When a crank handle is off its reel, something must keep a loose collar from sliding off the stud. That is this piece's only job: it holds a few newtons and never the clamping load.

Measured along the stud from the arm's seat:

- The stud is 6.45 mm across, with a groove 5.8 mm across and 0.9 mm wide from 7.0 to 7.9. The piece arrives over the stud's free end.
- The collar's face is at 7.0, and its bore is 6.5 mm.
- Afterwards a sleeve with a 6.9 mm bore is pushed over the groove and stays there.

It must not be able to leave the groove once the sleeve is on. It gets wet with salt water. We need 30,000 a year.

An open ring of round wire does this with one bend and no tooling for ears or lugs. Stainless 301 spring wire resists the salt and springs back after fitting.

The wire is 0.5 mm thick. Seated in the groove, the ring measures 5.8 mm inside and 6.8 mm outside. It overlaps the collar's bore by 0.15 mm all round, which is enough for a few newtons. The groove is 0.4 mm wider than the wire, so the ring floats.

The ring covers 330 degrees, and the gap lets it open over the 6.45 mm shank. The bending strain there is 0.5 × (1/6.3 − 1/6.95) = 0.74 %, which hard spring wire stands.

To come out again it would have to open to 6.45 + 2 × 0.5 = 7.45 mm outside. The sleeve's 6.9 mm bore prevents that.

CAD program (OpenSCAD, mm):

```openscad
// Clip. An open ring of wire in the stud's groove; the sleeve's bore shuts it in.
//
// The origin is the ring's centre, at mid-wire: 7.45 from the arm's seat when the ring lies in the middle of its groove.

$fn = 96;

groove_d = 5.8;
clip_wire = 0.5;
clip_arc = 330;
clip_r = (groove_d + clip_wire) / 2;

module clip() {
    rotate_extrude(angle = clip_arc)
        translate([clip_r, 0])
            circle(d = clip_wire);
}

clip();
```
